This is the upper half of a remote's case. Measure from the middle of the circuit board's top face, z up. The back half, 100 x 47.4 mm with 13.5 mm corners, ends at z = -1.2; its lip rises 1.2 mm, set in 1.1 mm. Thumb sticks with 3 mm stems pivot at (±33.4, 1.7, 6.5) and tilt 18°. Each carries a dust dome, 11.1 mm in radius about the pivot, and a 12.3 mm cap whose rim stands at z = 22.2. Eight 5.2 mm keys stand at (±18.4, 5.3), (±18.4, -3.4), (±26, -14.2) and (±34.9, -14.2), one of 6.6 mm at (25.6, 15.6); their flanges end at z = 17.25. A lamp shines at (-18.6, 15.6). A phone holder, with flanges 25.2 mm wide and 1.1 mm thick, slides 20 mm along y at z = 3.35 and must not lift. Above the flanges it is 22.2 mm wide, and from z = 6 up 25.3 mm. Two foam pads, 4 x 8 x 1 mm, brake it at (±6, 10), and a 3 mm post of the back half, which ends at z = 4.35, stops it at (0, 1.5). The board has 1.9 mm holes at (±42.6, -9.6) and (±39.6, 15), through which 1.7 mm tapping screws reach up to z = 3.5. Yearly need: 60,000.

The phone holder's channel decides this moulding, since the tabs that keep it down are undercuts. Two tabs on each side, 6 mm long, stand in 1.2 mm over the flanges. Below each, the channel's floor is open, so the core reaches through and forms the tab's underside without a slide.

The material is charcoal ABS, 1.4 mm thick, and 1.2 mm in the channel's floor and sides. The channel is 25.6 mm wide and leaves 1.25 mm under the tabs for the 1.1 mm flanges. The pads sit in recesses 0.6 mm deep and so press on the holder.

The face's outside lies at z = 19 and its inside at 17.6, which leaves 0.35 mm over the keys' flanges, so the case never holds a switch down. Key holes have 0.2 mm of play a side. Each stick has a dished well with a 14 mm hole; at 18° its stem moves 3.4 mm there and stays clear. The dust dome passes 0.4 mm from the hole's edge, and the tilted cap's rim 0.5 mm above the face. Four bosses reach down to the board and take the case's screws. A rebate at the edge receives the back's lip.

CAD program (CadQuery, mm):

```python
"""Remote front. Here z = 0 is the outside of the remote's back; the board's top face, from which the brief measures, lies at z = 15."""

from math import radians, tan
import cadquery as cq

THIN = 1.0  # the floor under each foam pad
PLAY = 0.2
SCREW = dict(pilot=1.36, boss=3.6)
LIP_H = 1.2  # how far a lip or rib reaches past a seam
REMOTE = dict(length=100, width=47.4, high=34, corner=13.5, bevel=2.9, seam=13.8, wall=1.4, lap=1.0)
STICKS = [(s * 33.4, 1.7) for s in (-1, 1)]
WELL_D = 20.8
WELL_HOLE = 14
KEYS = [(s * x, y) for s in (-1, 1) for x, y in ((18.4, 5.3), (18.4, -3.4), (26, -14.2), (34.9, -14.2))]
REMOTE_KEY_D, ON_KEY_AT, ON_KEY_D, LAMP_HOLE = 5.2, (25.6, 15.6), 6.6, (-18.6, 15.6)
CHANNEL = dict(half=12.8, z=18.3)
STAGE_FLOOR = 1.1
STAGE_PLAY = 0.15
CHANNEL_TAB_Y = ((0, 6), (14, 20))
TAB = 1.2
CLAMP_STOP, CLAMP_STOP_D = (0, 1.5), 3  # a post of the remote's back, in a slot of the base
CLAMP_PADS, CLAMP_PAD, PAD_RECESS = [(s * 6, 10) for s in (1, -1)], (4, 8, 1), 0.6
REMOTE_SCREWS = [(s * x, y) for s in (1, -1) for x, y in ((42.6, -9.6), (39.6, 15))]
REMOTE_BOARD = dict(thick=1.2)


def level(z):
    """The horizontal workplane at a height."""
    return cq.Workplane("XY", origin=(0, 0, z))


def turned(profile, places):
    """A profile of (radius, z) revolved about an upright axis at each place."""
    shape = cq.Workplane("XZ").polyline(profile).close().revolve(360, (0, 0, 0), (0, 1, 0)).val()
    return cq.Workplane("XY").pushPoints(places).eachpoint(lambda loc: shape.moved(loc))


def pilot(places, mouth, floor, screw):
    """The cored holes for tapping screws, with their lead-in."""
    r, taper = screw["pilot"] / 2, 0.006 * (floor - mouth)
    return turned([(0, mouth - 0.01), (r + 0.26, mouth - 0.01), (r + taper, mouth + 0.3), (r - taper, floor), (0, floor)], places)


def remote_plan(by=0.0):
    return (
        cq.Sketch()
        .rect(REMOTE["length"] - 2 * by, REMOTE["width"] - 2 * by)
        .vertices()
        .fillet(REMOTE["corner"] - by)
    )


def remote_half(face, wall):
    """Half of the case from the seam to the face at that height, with its bevel; or the room a wall further in."""
    seam, bevel = REMOTE["seam"], REMOTE["bevel"]
    rows = [(wall, seam - 2 * bool(wall)), (wall + 0.2, face - (bevel + 0.45 * wall)), (bevel + 0.2 + 0.45 * wall, face - wall)]
    sections = [remote_plan(by).moved(cq.Location((0, 0, z))) for by, z in rows]
    return cq.Workplane("XY").placeSketch(*sections).loft(ruled=True)


def front_body(wall):
    """The front half with the clamp's channel and the sticks' wells."""
    high, half, well, hole = REMOTE["high"], CHANNEL["half"] + 0.85 * wall, WELL_D / 2, WELL_HOLE / 2
    bottom = CHANNEL["z"] - 0.85 * wall
    dish = [(0, high - 2 - wall), (hole + 0.3 * wall, high - 2 - wall), (well + 0.3 * wall, high - 0.4 - wall), (well + 0.3 * wall + 0.02, high + 1), (0, high + 1)]
    channel = (
        cq.Workplane("XZ")
        .polyline([(-half, bottom), (half, bottom), (half + 0.18, high + 1), (-half - 0.18, high + 1)])
        .close()
        .extrude(30, both=True)
    )
    return remote_half(high, wall).cut(channel).cut(turned(dish, STICKS))


def remote_lip(gap):
    """What the half lap at the seam takes up: the front's rebate, with a gap."""
    return (
        level(REMOTE["seam"] - 0.1)
        .placeSketch(remote_plan(REMOTE["lap"] + 0.06 - gap))
        .extrude(LIP_H + 2 * gap + 0.1, taper=1)
    )


def tabs(bite, z0, z1):
    """Blocks that stand in from both walls of the channel and reach into them by the bite."""
    blocks, width = level(z0), TAB + bite
    for y0, y1 in CHANNEL_TAB_Y:
        for s in (1, -1):
            blocks = blocks.moveTo(s * (CHANNEL["half"] - TAB + width / 2), (y0 + y1) / 2).rect(width, y1 - y0)
    return blocks.extrude(z1 - z0)


def pads(grow, z0, z1):
    """Blocks at the clamp's foam pads, larger than the pads all round."""
    return level(z0).pushPoints(CLAMP_PADS).rect(CLAMP_PAD[0] + 2 * grow, CLAMP_PAD[1] + 2 * grow).extrude(z1 - z0)


high, wall, floor = REMOTE["high"], REMOTE["wall"], CHANNEL["z"]
board_top = REMOTE["seam"] + REMOTE_BOARD["thick"]

# tabs over the base's flange, and the windows below them, through which the mould forms their undersides
tab_z = floor + STAGE_FLOOR + STAGE_PLAY
lugs = tabs(0.5, tab_z, tab_z + TAB)
windows = tabs(0.05, tab_z - 4, tab_z)

boss_r, boss_top = (SCREW["boss"] + 0.3) / 2, high - wall / 2
boss_end_r = boss_r - (boss_top - board_top) * tan(radians(0.6))
bosses = turned([(0, board_top), (boss_end_r, board_top), (boss_r, boss_top), (0, boss_top)], REMOTE_SCREWS)

openings = (
    level(high + 1)
    .pushPoints(STICKS)
    .circle(WELL_HOLE / 2)
    .pushPoints(KEYS)
    .circle(REMOTE_KEY_D / 2 + PLAY)
    .pushPoints([ON_KEY_AT])
    .circle(ON_KEY_D / 2 + PLAY)
    .pushPoints([LAMP_HOLE])
    .circle(0.6)
    .extrude(-6)
)
stop_hole = level(floor - 2).pushPoints([CLAMP_STOP]).circle((CLAMP_STOP_D + PLAY) / 2).extrude(3)

result = (
    front_body(0)
    .cut(front_body(wall))
    .cut(remote_lip(0.06))
    .union(bosses)
    .union(lugs)
    .union(pads(1, floor - PAD_RECESS - THIN, floor - 0.5))
    .cut(openings)
    .cut(windows)
    .cut(pads(0.1, floor - PAD_RECESS, floor + 0.1))
    .cut(stop_hole)
    .cut(pilot(REMOTE_SCREWS, board_top, board_top + 6, SCREW))
)
```
